Keep the heat of a small incubator from escaping upward. A self-adhesive foil heater of 30 W lies on the incubator's round lid, as a flat ring from radius 52 to 100 mm. The ring is open over a straight gap 12 mm wide, through which a moving finger passes. The heater's surface reaches 45 °C in a room of 25 °C. The lowest fixed part above it is 6.8 mm away. The insulation carries no load, and 400 are needed a year.

Foam 6 mm thick nearly fills the room and still leaves 0.8 mm under the lowest part above. Its area is π × (0.100² − 0.052²) = 0.023 m². With a conductivity of 0.04 W/m K and 20 K across it, the loss is 0.04 × 0.023 × 20 / 0.006 ≈ 3 W, a tenth of the heater's power.

The outline follows the heater: radii of 52 and 100, with the same 12 mm gap, so the whole heated ring is covered and nothing hangs into the finger's way. A flat shape with square-cut edges suits a steel-rule die, which costs little and cuts the whole outline in one stroke. The piece is bonded to the heater, so it needs no holes or tabs.

The part in CadQuery (millimetres):

```python
"""Lid insulation."""

import cadquery as cq

HEATER_R = (52, 100)
FOAM_T = 6

ring = (
    cq.Workplane("XY")
    .circle(HEATER_R[1])
    .circle(HEATER_R[0])
    .extrude(FOAM_T)
    .cut(cq.Workplane("XY").box(2 * HEATER_R[1], 12, FOAM_T, centered=(False, True, False)))
)

result = ring
```
